400,000 a year of a tiny catch that stops a toy's driving wheel from turning backward.

Origin on the catch's pivot; y rearward, z up, in mm. The pivot is a fixed 1.6 steel pin, with 1.5 of length between the carrier's face and the pin's head. The wheel's axle lies at (-4.3, -4.1). Its ratchet has 12 teeth between radii 2.3 and 2.9, with radial faces turned rearward, and one face stands straight above the axle when locked. It pushes rearward on the catch with up to 1.5 N.

A coil spring, 1.6 outside and 1.36 inside, presses down along y -2.8. Its upper seat is at z 5.5, in a channel with open ends; it gives 0.04 N when 4.5 long. The toy gets knocked over and lands on its side, and neither spring nor catch may go astray. No grease here.

The catch must drop in under 0.04 N, so it has to be light and slide without grease: moulded acetal, 1.2 mm thick, with a 1.8 mm bore on the 1.6 mm pin.

The tip reaches the tooth's root 1.8 mm below the pivot. A rearward push there turns the tip down into the wheel, so load holds it shut and the spring only has to start it. The arm is over 2 mm deep, ample for 1.5 N in compression.

The spring sits on a flat 1 mm above the pivot, round a spigot 1.1 mm thick and 2.8 mm long. That guides more than half of its 4.5 mm and keeps it from sliding out through the channel's open ends when the toy lies on its side.

A tail reaches 3.8 mm below the pivot. After about 19° of lift it meets the tooth tips, so the catch cannot swing away; clearing a tooth takes less than half of that.

CAD program (FreeCAD, mm):

```python
"""Pawl. Its spring holds it in the ratchet, where it stops the wheel from rolling back; its tail limits its lift."""

import math
import FreeCAD as App
import Part
from FreeCAD import Vector

PLAY = 0.2
RIVET_D = 1.6
FRONT_WHEEL_AT = (-9, 4)
RATCHET_ROOT = 2.3
PAWL_AT = (-4.7, 8.1)
PAWL_T = 1.2
PAWL_HUB_D = 3.6
PAWL_TAIL = [(-1.2, -0.9), (-0.3, -3.8, 0.3), (0.5, -3.8, 0.3), (1, -0.9)]
PAWL_SPRING_Y = -7.5
PAWL_SPRING_Z = (9.1, 13.6)
PAWL_SPIGOT_D = 1.1
PAWL_SPIGOT_L = 2.8


def outline(corners):
    """A face of lines and corner arcs on the YZ plane."""
    ring, runs = [Vector(0, c[0], c[1]) for c in corners], []
    for k, corner in enumerate(corners):
        p = ring[k]
        if len(corner) == 2:
            runs.append([p])
            continue
        r = corner[2]
        u = (ring[k - 1] - p).normalize()
        v = (ring[(k + 1) % len(ring)] - p).normalize()
        half = u.getAngle(v) / 2
        middle = (u + v).normalize()
        runs.append([p + u * (r / math.tan(half)), p + middle * (r / math.sin(half) - r), p + v * (r / math.tan(half))])
    edges = []
    for run, following in zip(runs, runs[1:] + runs[:1]):
        if len(run) == 3:
            edges.append(Part.Arc(*run).toShape())
        edges.append(Part.LineSegment(run[-1], following[0]).toShape())
    return Part.Face(Part.Wire(edges))


def pad(corners):
    """Feature: the outline extruded through the thickness of the pawl."""
    return outline(corners).extrude(Vector(PAWL_T, 0, 0))


def boss(d):
    """Feature: a round boss of diameter d about the pivot."""
    return Part.makeCylinder(d / 2, PAWL_T, Vector(PAWL_T, 0, 0), Vector(-1, 0, 0))


tip_y, tip_z = FRONT_WHEEL_AT[0] - PAWL_AT[0], FRONT_WHEEL_AT[1] + RATCHET_ROOT - PAWL_AT[1]
back = PAWL_SPRING_Z[0] - PAWL_AT[1]

body = pad([(tip_y + 0.03, tip_z + 0.04), (tip_y + 0.03, back, 0.3), (-0.6, back), (-0.6, -1.2), (tip_y + 1.6, tip_z + 0.6)])

spigot = Part.makeCylinder(PAWL_SPIGOT_D / 2, PAWL_SPIGOT_L, Vector(PAWL_T / 2, PAWL_SPRING_Y - PAWL_AT[0], back))
rim = [e for e in spigot.Edges if e.BoundBox.ZMin > back + PAWL_SPIGOT_L / 2]
spigot = spigot.makeChamfer(0.2, rim)

tail = pad(PAWL_TAIL)
hub = boss(PAWL_HUB_D)
bore = boss(RIVET_D + PLAY)

result = body.multiFuse([spigot, tail, hub]).cut(bore).removeSplitter()
Part.show(result)
```
